Design the upright of a small robot arm. It holds the shoulder's motor and gearing. Heights are from the bench, depths from the front face; the back face is 40 deep.

- Foot at 25, on a base with a rim 2 high, 38 wide, from 5.5 to 38 deep, its rear corners cut 13.7 at 45°. M4 screws come up at ±25 across, ±12 from mid-depth.
- Stepper at 60: 35 square, 34 long, M3 on a 26 square, 22 pilot, shaft forward. A fixed-length belt drives the shoulder at 180 and must be tightened. A 60 mm plate with a 55.2 lip closes the back, with four M3 on radius 25.
- At the shoulder: a 20 × 32 × 7 bearing flush in front, and an 8 × 22 × 7 bearing whose 25 mm flange seats at 13. A gear unit, 49.96 across but only 37 behind 26.5 deep, enters from behind to 17 deep, with four M3 on radius 22.
- Six leads rise inside and leave behind the gears. A Hall switch faces a magnet on radius 25.

Torque is 1.35 N m held, 2.55 peak. Plastic by the motor may reach 75 °C. Yearly need: 100.

Two drums, 60 across and 40 deep, hold motor and gears; a 39.8 tube joins them. With its 32 bore the tube sees 2550 × 19.9/71,700 = 0.7 MPa at peak torque, so heat decides the material. ABS lasts up to about 80 °C, so at 75 °C it has little margin.

The motor bolts to a 3 mm front wall through slots that let it slide 1.2 each way for the belt. Four pillars in its pocket carry the rear plate's long screws.

The gear room is bored to 50, which centres the unit within 0.04 and leaves 5 mm of wall. Its floor takes M3 inserts. Both bearing seats are bored in line and the gear room true to them, since a print alone won't hold the gears' centres. A window 14 wide opens from the tube into the gear room's rear part for the leads.

The column is printed lying on its front. The tube's bore therefore has a 45° roof, and the well in the foot has its cut corners on top, so neither needs support.

The part in build123d (millimetres):

```python
"""Column: x runs up from the motor's axis, which is 60 above the bench, and z back from the front face."""

import math
from collections import namedtuple
from build123d import *

LINK = 120  # axis to axis: column, upper arm and forearm
MOTOR_Z = 60  # shoulder motor above the bench
BASE_H = 20
FOOT_ROUND = 5  # fillet from the disc up to the pedestal
FOOT_Z = BASE_H + FOOT_ROUND
WELL_W = 34
WELL_FRONT = -12.5
WELL_BACK = 16
WELL_CORNER = 12.5
SPIGOT_T = 2  # rim round the well that locates the column
FOOT_SCREW_X, FOOT_SCREW_Y = 25, 12
DRUM_D, DRUM_W = 60, 40
TUBE_D = 39.8  # just inside the drum faces instead of tangent to them
TUBE_BLEND = 4
BEARING_DRUM_ROUND = 3
MOTOR_OPENING, MOTOR_WALL = 25, 3
MOTOR_TRAVEL = 1.2  # each way in its slots, to tighten the belt
POCKET_D, PILLAR_D, COLLAR_D, COLLAR_H = 55.6, 6.4, 9, 6  # motor pocket
TUBE_BORE, TUBE_ROOF = 32, 17  # with a 45 degree roof
SEAT_RELIEF_D, SEAT_RELIEF = 26, 1  # keeps a shoulder off the inner ring
LIP_H = 1
SENSOR_BODY = (4.1, 3, 1.5)
SENSOR_SPAN = 3.4
SENSOR_SLEEVE = (3.9, 1.6, 5.5)
SENSOR_GAP = 0.3
LEAD_IN, EDGE_BREAK = 0.5, 0.3
PRINT_GAP = 0.2
M3_CLEAR = 3.4
M3_BORE = 6.2
M3_HEAD_H = 3
Bearing = namedtuple("Bearing", "bore outside width inner_od flange_d flange_t")
B6804 = Bearing(20, 32, 7, 23.8, 0, 0)
F608 = Bearing(8, 22, 7, 12.5, 25, 1.5)
PLASTIC_PRESS = 0.08
Stepper = namedtuple("Stepper", "side length pitch corner front rear thread_depth shaft")  # the shafts are ordered cut to length
NEMA14 = Stepper(35, 34, 26, 4, 7, 8, 4, 14)
Groove = namedtuple("Groove", "depth top bottom round")
Profile = namedtuple("Profile", "name pitch back land tooth groove")  # back and land from the pitch line; half a tooth, as (along the belt, depth)
GT2 = Profile("GT2", 2, 0.38, 0.25, [(0.22, 0.7), (0.48, 0.47), (0.68, 0)], Groove(0.75, 1.3, 1.12, 0.5))
Pulley = namedtuple("Pulley", "profile teeth flange bore screw_d screw_l hub_d hub_l")
P20, P40 = Pulley(GT2, 20, 15, 5, 3, 3, 0, 0), Pulley(GT2, 40, 28, 8, 4, 6, 0, 0)
PULLEY_FACE, PULLEY_FLANGE, PULLEY_GAP = 7, 1, 2
PULLEY_W = PULLEY_FACE + 2 * PULLEY_FLANGE
PULLEY_Z = -PULLEY_GAP - PULLEY_W
Drive = namedtuple("Drive", "motor screw_r small large belt_teeth belt_z")
SHOULDER_DRIVE = WRIST_DRIVE = Drive(NEMA14, 25, P20, P40, 150, PULLEY_Z + PULLEY_W / 2)
INPUT_SEAT_Z, CLIP_ROOM_D = 13, 34
GEAR_ROOM_D = 50
RING_Z = 17
CAP_SCREW_R = 22
CAP_SCREW_ANGLE = 45
WINDOW_W, WINDOW_FROM, WINDOW_TO, WINDOW_ROUND = 14, 26.5, 36.5, 3  # lets the wires out of the column, round its rounded sides
WINDOW_EAVES = 1.5  # they slope in under its roof, which is printed as a bridge
SHOULDER_SENSOR_ANGLE = 141
SHOULDER_SENSOR_R = 26.6
SENSOR_SLOT_ANGLE, SENSOR_SLOT_L, SENSOR_SLOT_W, SENSOR_SLOT_Z, SENSOR_SLOT_H = 60, 10, 2.4, 18, 8  # takes the shoulder sensor's lead into the tube
STANDING = (Align.CENTER, Align.CENTER, Align.MIN)
HANGING = (Align.CENTER, Align.CENTER, Align.MAX)


def polar(r, angle):
    return r * math.cos(math.radians(angle)), r * math.sin(math.radians(angle))


def circle_of(r, count=4, start=0):
    return [polar(r, start + 360 * k / count) for k in range(count)]


def square_of(motor):
    return circle_of(motor.pitch / math.sqrt(2), start=45)


def rod(d, z0, z1, at=(0, 0)):
    with BuildPart() as part:
        with Locations((*at, z0)):
            Cylinder(d / 2, z1 - z0, align=STANDING)
    return part.part


def block(x0, x1, y0, y1, z0, z1):
    with BuildPart() as part:
        with Locations((x0, y0, z0)):
            Box(x1 - x0, y1 - y0, z1 - z0, align=Align.MIN)
    return part.part


def turned(*profile):
    """A solid of revolution about z, from (diameter, z) corners."""
    with BuildPart() as part:
        with BuildSketch(Plane.XZ):
            Polygon(*[(d / 2, z) for d, z in profile], align=None)
        revolve(axis=Axis.Z)
    return part.part


def well_face(grow=0):
    """The wire well; its two cut corners clock the column, and roof the well where the column is printed."""
    with BuildSketch() as face:
        with Locations((0, WELL_FRONT)):
            Rectangle(WELL_W, WELL_BACK - WELL_FRONT, align=(Align.CENTER, Align.MIN))
        chamfer(face.vertices().group_by(Axis.Y)[-1], WELL_CORNER)
        if grow:
            offset(amount=grow, kind=Kind.INTERSECTION)
    return face.sketch


def insert_hole(d, length):
    """For a heat-set insert, from z = 0 downward."""
    return turned((0, 0), (d + 1, 0), (d + 1, -length - 2.5), (0, -length - 2.5))


FOOT_SPOTS = [(x, y) for x in (-FOOT_SCREW_X, FOOT_SCREW_X) for y in (-FOOT_SCREW_Y, FOOT_SCREW_Y)]


def link_skin(root, far, shift=0):
    """Two drums and the tube between them; root and far give each drum's faces and edge radii: (z0, z1, round0, round1)."""
    with BuildPart() as skin:
        for x, turn, (z0, z1, *rounds) in ((0, 180, root), (LINK, 0, far)):
            with Locations(Location((x, 0, z0), (0, 0, turn))):
                Cylinder(DRUM_D / 2, z1 - z0, align=STANDING)
            for z, radius in zip((z0, z1), rounds):
                if radius:
                    fillet(skin.edges().filter_by(GeomType.CIRCLE).filter_by_position(Axis.Z, z, z).sort_by(Axis.X)[-1], radius)
        start, end = Vector(DRUM_W / 2, 0, DRUM_W / 2), Vector(LINK - DRUM_W / 2, 0, DRUM_W / 2 + shift)
        with BuildSketch(Plane(start, (0, 1, 0), end - start)):
            Circle((TUBE_D - shift / 4) / 2)
        extrude(amount=(end - start).length)
        fillet(skin.edges().filter_by(GeomType.BSPLINE), TUBE_BLEND)
    return skin.part


def tube_bore(x0, x1, lift=0, d=TUBE_BORE, roof=TUBE_ROOF):
    """A wire way along a link, roofed at 45 degrees so that it prints without support."""
    r = d / 2
    eaves, ridge = r / math.sqrt(2), r * math.sqrt(2) - roof
    with BuildPart() as bore:
        with BuildSketch(Plane((x0, 0, DRUM_W / 2 + lift), (0, 1, 0), (1, 0, 0))):
            with BuildLine():
                Polyline((eaves, eaves), (ridge, roof), (-ridge, roof), (-eaves, eaves))
                ThreePointArc((-eaves, eaves), (0, -r), (eaves, eaves))
            make_face()
        extrude(amount=x1 - x0)
    return bore.part


def motor_room(drive, *ways):
    """All that is hollow in a motor drum, and the ways that lead from it; four pillars stay for the rear plate's screws."""
    spots = circle_of(drive.screw_r)
    with BuildPart() as room:
        add(rod(POCKET_D, MOTOR_WALL, DRUM_W))
        add(ways)
        for spot in spots:
            add(rod(COLLAR_D, MOTOR_WALL, COLLAR_H, spot), mode=Mode.SUBTRACT)
            add(rod(PILLAR_D, MOTOR_WALL, DRUM_W - LIP_H, spot), mode=Mode.SUBTRACT)
        with Locations((0, 0, MOTOR_WALL)):
            add(motor_block(drive.motor, drive.motor.length, MOTOR_TRAVEL))
        add(rod(MOTOR_OPENING, 0, MOTOR_WALL))
        for spot in spots:
            add(rod(M3_BORE, 0, M3_HEAD_H, spot))
            add(rod(M3_CLEAR, 0, DRUM_W, spot))
        with BuildSketch():
            with Locations(*square_of(drive.motor)):
                SlotCenterToCenter(2 * MOTOR_TRAVEL, M3_CLEAR)
        extrude(amount=MOTOR_WALL)
    return room.part


def bearing_seats(depth):
    """The seat of the wide bearing behind the pulley, and of the flanged bearing at depth; the axle draws both onto their shoulders."""
    wide, narrow, shoulder = B6804.outside - PLASTIC_PRESS, F608.outside - PLASTIC_PRESS, B6804.width
    return turned((0, 0), (wide + 2 * LEAD_IN, 0), (wide, LEAD_IN), (wide, shoulder), (SEAT_RELIEF_D, shoulder), (SEAT_RELIEF_D, shoulder + SEAT_RELIEF),
                  (narrow, shoulder + SEAT_RELIEF), (narrow, depth - LEAD_IN), (narrow + 2 * LEAD_IN, depth), (0, depth))


def sensor_pocket(depth):
    """Hangs from the face that the sensor is flush with; the well for its sleeved legs goes down to depth."""
    width, length, height = SENSOR_BODY
    with BuildPart() as pocket:
        with Locations((0, -(SENSOR_SPAN + length + SENSOR_GAP) / 2)):
            Box(width + SENSOR_GAP, SENSOR_SPAN + length / 2, height, align=(Align.CENTER, Align.MIN, Align.MAX))
        with Locations((0, SENSOR_SPAN / 2)):
            Box(width + SENSOR_GAP, SENSOR_SLEEVE[1] + 2 * SENSOR_GAP, depth, align=HANGING)
    return pocket.part


def sensor_place(r, angle, shift=0):
    return Pos(LINK, 0, DRUM_W + shift) * Rot(0, 0, angle) * Pos(r, 0, 0)


SENSOR_SLOT = Pos(0, SENSOR_SPAN / 2, SENSOR_SLOT_Z - DRUM_W) * Rot(0, 0, SENSOR_SLOT_ANGLE)  # from the floor of the shoulder sensor's well


def motor_block(motor, length, stretch=0):
    with BuildPart() as part:
        Box(motor.side + 2 * stretch, motor.side + 2 * min(stretch, EDGE_BREAK), length, align=STANDING)
        chamfer(part.edges().filter_by(Axis.Z), motor.corner)
    return part.part


over = TUBE_BLEND + 2  # the blends run out over the square edges
foot = FOOT_Z - MOTOR_Z
with BuildPart() as column:
    add(link_skin((-over, DRUM_W + over, 0, 0), (0, DRUM_W + over, BEARING_DRUM_ROUND, 0)))
    add(block(-LINK, 2 * LINK, -DRUM_D, DRUM_D, 0, DRUM_W), mode=Mode.INTERSECT)
    add(block(foot, 0, -DRUM_D / 2, DRUM_D / 2, 0, DRUM_W))
    # motor pocket, wire ways and fastening of the foot
    well = extrude(Plane((foot, 0, DRUM_W / 2), (0, 1, 0), (1, 0, 0)) * well_face(SPIGOT_T + PRINT_GAP), amount=-foot, mode=Mode.PRIVATE)
    add(motor_room(SHOULDER_DRIVE, well, tube_bore(0, LINK - DRUM_D / 2 + 1)), mode=Mode.SUBTRACT)
    with Locations(*[Pos(foot, x, DRUM_W / 2 + y) * Rot(0, -90, 0) for x, y in FOOT_SPOTS]):
        add(insert_hole(4, 6), mode=Mode.SUBTRACT)
    with BuildSketch(Plane((LINK, 0, WINDOW_FROM))) as window:
        Circle(GEAR_ROOM_D / 2)
        Rectangle(DRUM_W, WINDOW_W, align=(Align.MAX, Align.CENTER))
        fillet(window.vertices().group_by(Axis.X)[1], WINDOW_ROUND)
    extrude(amount=WINDOW_TO - WINDOW_FROM - WINDOW_EAVES, mode=Mode.SUBTRACT)
    with BuildSketch(Plane((LINK - DRUM_W, 0, WINDOW_TO - WINDOW_EAVES), (0, 1, 0), (1, 0, 0))):
        Trapezoid(WINDOW_W, WINDOW_EAVES, 45, align=(Align.CENTER, Align.MIN))
    extrude(amount=DRUM_W, mode=Mode.SUBTRACT)
    # room for the reducer and its home switch
    with Locations((LINK, 0, 0)):
        add(bearing_seats(INPUT_SEAT_Z), mode=Mode.SUBTRACT)
        add(turned((0, INPUT_SEAT_Z), (CLIP_ROOM_D, INPUT_SEAT_Z), (CLIP_ROOM_D, RING_Z), (GEAR_ROOM_D, RING_Z), (GEAR_ROOM_D, DRUM_W - LEAD_IN),
                   (GEAR_ROOM_D + 2 * LEAD_IN, DRUM_W), (0, DRUM_W)), mode=Mode.SUBTRACT)
        with Locations(*[(*spot, RING_Z) for spot in circle_of(CAP_SCREW_R, start=CAP_SCREW_ANGLE)]):
            add(insert_hole(3, 5), mode=Mode.SUBTRACT)
    with Locations(sensor_place(SHOULDER_SENSOR_R, SHOULDER_SENSOR_ANGLE)):
        add(sensor_pocket(DRUM_W - SENSOR_SLOT_Z), mode=Mode.SUBTRACT)
        with Locations(SENSOR_SLOT):
            Box(SENSOR_SLOT_L, SENSOR_SLOT_W, SENSOR_SLOT_H, align=(Align.MIN, Align.CENTER, Align.MIN), mode=Mode.SUBTRACT)

result = column.part
```
